- Sits under each ear of a robot's forked crank, so that bare iron never strikes the stop below.
- Seat: a milled iron land on each ear, at least 100 mm long and 26 mm wide. Datum: its centre.
- Two M6 threads, 15 mm deep, lie 32 mm either side of the datum along the land.
- It lands flat on a solid block of TPU, 95 Shore A, 90 mm long in the same direction, 70 mm wide and 40 mm thick. At first touch the block's middle lies 29 mm from the datum along the land, toward the crank's hub.
- At first touch, 15 mm lies between the land and that block.
- Crash: 0.45 kJ at each ear, shared with the block beneath.
- Neither screw may reach the surface while the buffer is squeezed.
- Grease and damp; 800 a year, cheap to replace.

The land is long and narrow, so the buffer is a strip: 96 x 24 mm, with 1 mm to spare at each side and at least 2 mm at each end. At first touch it covers 64 mm of the block's 90: the other 26 mm lie past its inner end, where the land runs out. That spreads the blow as far as the ear allows.

TPU of 95 Shore A stands grease and recovers after a crash. It is sawn from bar, since a plain strip does not earn a mould.

The thickness is 15 mm, as the gap asks. The deeper block below takes the larger share of the energy.

A strip this long would lift at its ends on one screw, so there are two, 64 mm apart, with adhesive between. Each sits in a counterbore 12 mm across and 10.5 mm deep, over 4.5 mm of TPU. A button head then lies about 7 mm below the surface, so the strip can lose almost half its thickness before metal shows.

A crash may take all of that. Strip and block have 64 x 24 x 55 mm, or 84 cm³, of TPU under the contact, so 0.45 kJ is 5.3 J/cm³: roughly what this grade takes up when squeezed by half. Whether the heads stay covered is therefore still open. A weight dropped with 0.45 kJ on a strip and its block, offset by the same 29 mm, must show it; if metal shows, the counterbores must go 1.5 mm deeper.

The model, in OpenSCAD:

```openscad
// Crank buffer, drawn upside down: the land's centre is the origin, x runs along the land, and z points away from the iron.

$fn = 96;

eps = 0.01;

CLEAR = 6.6;  // M6 clearance
BUFFER_W = 96;

length = BUFFER_W;
width = 24;
thick = 15;
screws = [[-32, 0], [32, 0]];

sink_d = 12;
sink_depth = thick - min(0.3 * thick, 6);


module cushion_hole() {
    translate([0, 0, -eps])
        cylinder(d = CLEAR, h = thick + 2 * eps);
    translate([0, 0, thick - sink_depth])
        cylinder(d = sink_d, h = sink_depth + eps);
}


difference() {
    translate([-length / 2, -width / 2, 0])
        cube([length, width, thick]);
    for (p = screws)
        translate(p)
            cushion_hole();
}
```
